A grip holds one folding blade of a drone's rotor and twists it for steering. Datum: the rotor axis, with x along the blade and z up.

- It turns on a 4 mm spindle along x. On that sit a 4 x 8 x 3.5 thrust bearing and two 4 x 8 x 3 bearings, filling 21.4 to 37.9 mm; the spindle's 7 mm head ends at 40.9. The hub ends at 19.9.
- The blade's knuckle is 8 mm wide and 10.4 high, and hinges on an M3 bolt at x = 46. An 8.18 mm sleeve is clamped round the bolt. The knuckle's back needs a flat stop 4.8 mm behind the hinge.
- The blade's root, 13 mm wide and 4 thick, begins 6.9 mm beyond the hinge. The blade flaps up to 14 degrees above level and folds down to 85 below, and its root must pass the ends of the fork.
- A 1.8 mm latch pin, 5.4 mm from the hinge and 28 degrees above the blade's line, reaches y = 5.7. The stopped blade rests on it 9 degrees below level, or 6.5 where the grip is fitted upside down.
- A control link's eye, 4.4 mm wide, centres on x = 13.9, y = 16, held by an M2 screw along x.
- Loads: 530 N outward at the hinge; 38 N at the link.
- 600 a year.

The pull decides the layout. It passes from the fork through the body to a 1.2 mm lip at the inner end, which bears on the thrust bearing. I mill the grip from 7075, working from the outer end and then the inner.

The body is 12.2 mm wide and 10.4 high. Its 8.03 mm bearing bore leaves at least 1.18 mm of wall. The fork's gap is 8.2 mm, so the bolt closes it by only 0.02 mm on to the sleeve. Each cheek is 2 mm thick. They are rounded outside, so beside the 3 mm hole the two have 21.9 mm² left: 530 / 21.9 = 24 MPa.

The latch pin lands on a step in one cheek, 0.86 mm above the axis, which gives the 9 degrees. The opposite cheek has a step upside down, 1.08 mm below the axis, for 6.5 degrees, so one part serves both rotors.

A 3 mm thick arm runs out to y = 16. From there a 5 mm boss reaches back to x = 16.1, beside the link's eye, and gives its screw 7 mm of thread.

The model, in build123d:

```python
"""Grip."""

import math
from typing import NamedTuple
from build123d import *

BOND = 0.03  # gap for retaining compound
PITCH = {2: 0.4, 2.5: 0.45, 3: 0.5, 4: 0.7}
GRIP_BEARING = (4, 8, 3)
GRIP_BORE = GRIP_BEARING[1] + BOND
GRIP_X, GRIP_LIP_X, GRIP_LIP_D = 20.2, 21.4, 5
GRIP_D, GRIP_W, GRIP_H, LEVER_T = 13.4, 12.2, 10.4, 3
ARM_R, ARM_D, PITCH_LEAD = 16, 5, 49  # the pitch link leads its blade by about as much as the flapping lags
FOLD_R, FOLD_FLOOR, FORK_END, FORK_CORNER, FORK_GAP = 46, 4.8, 5.8, 2, 8.2
HINGE_D = 3
DROOP = (9, 6.5)
LATCH_PIN_D = 1.8
LATCH_R, LATCH_ANGLE, LATCH_NOTCH_X = 5.4, 28, 2.9  # from the fold bolt
EYE_W = 4.4
PITCH_X = ARM_R / math.tan(math.radians(PITCH_LEAD))
UP = (Align.CENTER, Align.CENTER, Align.MIN)


class Bore(NamedTuple):
    """A hole from a point on a face: drilled, reamed, tapped through, tapped blind, or flat-bottomed; lead is the chamfer at its mouth."""
    at: tuple
    along: tuple
    d: float
    depth: float
    kind: str = "drill"
    lead: float = 0


def polar(r, angle, *z):
    return (r * math.cos(math.radians(angle)), r * math.sin(math.radians(angle)), *z)


def facing(point, direction):
    """A place whose z points along the direction."""
    return Plane(point, z_dir=direction).location


def cut_bores(bores):
    for b in bores:
        with Locations(facing(b.at, b.along)):
            Cylinder(b.d / 2, b.depth, align=UP, mode=Mode.SUBTRACT)
            if b.kind == "blind tap":
                Cylinder((b.d - PITCH[b.d]) / 2, b.depth + 3 * PITCH[b.d], align=UP, mode=Mode.SUBTRACT)
            if b.lead:
                Cone(b.d / 2 + b.lead, b.d / 2, b.lead, align=UP, mode=Mode.SUBTRACT)


def outline(points, plane=Plane.XZ):
    """A closed sketch; a third number makes the way to that point an arc of that radius."""
    with BuildSketch(plane) as sketch:
        with BuildLine():
            for a, b in zip(points, [*points[1:], points[0]]):
                RadiusArc(a[:2], b[:2], b[2]) if len(b) > 2 else Line(a[:2], b[:2])
        make_face()
    return sketch.sketch


FORK_X, GRIP_END, ARM_X = FOLD_R - FOLD_FLOOR, FOLD_R + FORK_END, PITCH_X + EYE_W / 2
ARM_BORE = Bore((ARM_X, ARM_R, 0), (1, 0, 0), 2, GRIP_X + LEVER_T - ARM_X, "tap")
FOLD_BORE = Bore((FOLD_R, -GRIP_W / 2, 0), (0, 1, 0), HINGE_D, GRIP_W, "ream")
FORK_LEAD, LATCH_STEP_Z = 0.5, [polar(LATCH_R, LATCH_ANGLE - droop)[1] - LATCH_PIN_D / 2 for droop in DROOP]

shoulder = math.sqrt((GRIP_D / 2) ** 2 - (GRIP_H / 2) ** 2)
with BuildPart() as grip:
    with BuildSketch(Plane.YZ.offset(GRIP_X)):
        Circle(GRIP_D / 2)
        Rectangle(GRIP_W, GRIP_H, mode=Mode.INTERSECT)
    extrude(amount=GRIP_END - GRIP_X)
    for s in (1, -1):  # the corners pass the blade's root as it folds
        extrude(outline([(GRIP_END - FORK_CORNER, s * GRIP_H / 2), (GRIP_END, s * GRIP_H / 2), (GRIP_END, s * (GRIP_H / 2 - FORK_CORNER))]), GRIP_W, both=True, mode=Mode.SUBTRACT)
    extrude(outline([(shoulder, -GRIP_H / 2), (ARM_R, -ARM_D / 2), (ARM_R, ARM_D / 2), (shoulder, GRIP_H / 2)], Plane.YZ.offset(GRIP_X)), LEVER_T, dir=(1, 0, 0))
    with BuildSketch(Plane.YZ.offset(ARM_X)):  # the arm reaches back to the pitch link
        with Locations((ARM_R, 0)):
            Circle(ARM_D / 2)
    extrude(amount=GRIP_X + LEVER_T - ARM_X)
    with Locations((FORK_X, 0, 0)):
        Box(GRIP_END, FORK_GAP, GRIP_D, align=(Align.MIN, Align.CENTER, Align.CENTER), mode=Mode.SUBTRACT)
    extrude(outline([(GRIP_END - FORK_LEAD, FORK_GAP / 2), (GRIP_END, FORK_GAP / 2 + FORK_LEAD), (GRIP_END, -FORK_GAP / 2 - FORK_LEAD), (GRIP_END - FORK_LEAD, -FORK_GAP / 2)],
                    Plane.XY), GRIP_H, both=True, mode=Mode.SUBTRACT)
    for turn, step_z in zip((0, 180), LATCH_STEP_Z):  # the latch rests on a step; the second serves the lower rotor, whose grips lie upside down
        with Locations(Rot(turn, 0, 0) * Pos(FOLD_R + LATCH_NOTCH_X, 0, step_z)):
            Box(FORK_END, GRIP_W, GRIP_H, align=(Align.MIN, Align.MIN, Align.MIN), mode=Mode.SUBTRACT)
    cut_bores([Bore((FORK_X, 0, 0), (-1, 0, 0), GRIP_BORE, FORK_X - GRIP_LIP_X), Bore((GRIP_LIP_X, 0, 0), (-1, 0, 0), GRIP_LIP_D, 2), ARM_BORE, FOLD_BORE])

result = grip.part
```
